This is the tyre of a hubless wheel on a car that also flies, so every gram is lifted. The wheel is 220 mm across and turns at up to 500 rpm on grass and paving.

It goes on a stiff nylon ring. Measured from the wheel's axis and mid-plane, the ring has a shoulder of 104 mm radius on each side, from 4.9 to 5.7 mm off the mid-plane. Just inside each shoulder a lip rises to 105 mm, with its outer face at 4.9 mm. Between the lips the ring stays below 105 mm.

A wheel carries about 3.2 N at rest, and a knock across the tread can reach 55 N. The tyre must not creep round or come off. There is no air pressure to hold it up. We fit 1,200 a year.

Natural rubber grips and stretches over the ring's lips, and 1,200 a year pays for a compression mould. To save weight the tyre is hollow and open toward the ring: 12 mm wide, with 1.1 mm side walls and a 1.8 mm crown. With 3.2 N on a wheel, the walls carry the load without air.

The side walls end at 104 mm radius, on the ring's shoulders. Their inner faces are 9.8 mm apart and fit over the two lips, which hold them sideways. Glue on these faces stops the tyre creeping.

The tread is 100 chevron grooves, 2 mm wide and 1.1 mm deep, swept 3 mm from the middle to the edges. They leave 0.7 mm of rubber below them. The shoulders are bevelled by 0.9 mm. With the inside open at its full width, the cured tyre can be stretched and stripped off a plain core.

The model, in FreeCAD:

```python
"""Tyre."""

import math

import FreeCAD as App
import Part
from FreeCAD import Vector

TYRE_D = 220
TYRE_W, TYRE_SEAT_R, TYRE_WALL, TYRE_CROWN, TYRE_SHOULDER = 12, 104, 1.1, 1.8, 0.9
CHEVRONS, GROOVE_W, GROOVE_DEPTH, CHEVRON_SWEEP = 100, 2, 1.1, 3.5


def tyre_blank():
    r_out, half = TYRE_D / 2, TYRE_W / 2
    r_in, wall = r_out - TYRE_CROWN, half - TYRE_WALL
    r = 1
    k = r * (1 - math.sqrt(0.5))
    outside = Part.makePolygon([
        Vector(TYRE_SEAT_R, 0, -wall),
        Vector(TYRE_SEAT_R, 0, -half),
        Vector(r_out - TYRE_SHOULDER, 0, -half),
        Vector(r_out, 0, -half + TYRE_SHOULDER),
        Vector(r_out, 0, half - TYRE_SHOULDER),
        Vector(r_out - TYRE_SHOULDER, 0, half),
        Vector(TYRE_SEAT_R, 0, half),
        Vector(TYRE_SEAT_R, 0, wall),
    ])
    a, b = Vector(r_in - r, 0, wall), Vector(r_in, 0, wall - r)
    c, d = Vector(r_in, 0, -wall + r), Vector(r_in - r, 0, -wall)
    inside = [
        Part.LineSegment(Vector(TYRE_SEAT_R, 0, wall), a).toShape(),
        Part.Arc(a, Vector(r_in - k, 0, wall - k), b).toShape(),
        Part.LineSegment(b, c).toShape(),
        Part.Arc(c, Vector(r_in - k, 0, -wall + k), d).toShape(),
        Part.LineSegment(d, Vector(TYRE_SEAT_R, 0, -wall)).toShape(),
    ]
    section = Part.Face(Part.Wire(outside.Edges + inside))
    # start the revolution where a groove crosses the shoulders, so the seam does not split them
    section.rotate(Vector(0, 0, 0), Vector(0, 0, 1), 1.5)
    return section.revolve(Vector(0, 0, 0), Vector(0, 0, 1), 360)


reach = TYRE_W / 2 + 1
floor = TYRE_D / 2 - GROOVE_DEPTH
front, back = -CHEVRON_SWEEP / 2, CHEVRON_SWEEP / 2
points = [
    Vector(floor, back + GROOVE_W / 2, reach),
    Vector(floor, front + GROOVE_W / 2, 0),
    Vector(floor, back + GROOVE_W / 2, -reach),
    Vector(floor, back - GROOVE_W / 2, -reach),
    Vector(floor, front - GROOVE_W / 2, 0),
    Vector(floor, back - GROOVE_W / 2, reach),
]
groove = Part.Face(Part.makePolygon(points + points[:1])).extrude(Vector(2 * GROOVE_DEPTH, 0, 0))
blank = tyre_blank()
grooves = [
    groove.rotated(Vector(0, 0, 0), Vector(0, 0, 1), 0.9 + i * 360 / CHEVRONS)
    for i in range(CHEVRONS)
]
tyre = blank.cut(grooves).removeSplitter()

result = tyre
Part.show(result)
```
